If a robot joint loses its position, a fitter lines up two marks by eye. This part carries the mark on the arm's cover; the other mark sits on the joint's drum.

- It only has to find the right motor turn: within 1.1° at the joint, with the mark at least 66 mm from the axis.
- Seat: a flat floor 2.5 mm thick, with two through M4 threads 15 mm apart. Cables lie right behind it, so no screw may come through.
- From the line through the threads, the drum's mark is 14 mm away at one joint and 12.5 mm at the other.
- The floor ends at least 11 mm behind that line and 29 mm to each side of its middle.
- 1,200 a year, two per robot; oil mist and wiping.

An error of 1.1° at 66 mm is 1.3 mm, so a notch read by eye is enough. The 4.5 mm holes let the plate shift only 0.25 mm on its screws.

A flat outline with a notch is a laser job. I use 5052 sheet, painted, which stands up to oil and wiping. The plate is 30 × 18 mm. Its front edge lies 9 mm from the screw line, which leaves gaps of 5 and 3.5 mm to the drums' marks: close enough to sight across, and clear when the joint turns. The notch is 6 mm wide and 4 mm deep, in the middle of that edge.

At 2 mm thick, with a 0.8 mm washer, a 5 mm screw goes 2.2 mm into the 2.5 mm floor and stays out of the cables.

The part in CadQuery (millimetres):

```python
"""Zero plate."""

import cadquery as cq

CLEAR = {3: 3.4, 4: 4.5, 5: 5.5, 6: 6.6}
ZERO_PLATE = (30, 18, 2)
ZERO_BOLTS = [(-7.5, 0), (7.5, 0)]
size = ZERO_PLATE
m = 4

plate = (
    cq.Workplane("XY")
    .box(*size, centered=(True, True, False))
    .edges("|Z")
    .fillet(1.5)
)

# the zero notch
notch = (
    cq.Workplane("XY")
    .polyline([(0, size[1] / 2 - 4), (3, size[1] / 2), (-3, size[1] / 2)])
    .close()
    .extrude(size[2])
)

bolts = cq.Workplane("XY").pushPoints(ZERO_BOLTS).circle(CLEAR[m] / 2).extrude(size[2])

result = plate.cut(notch).cut(bolts)
```
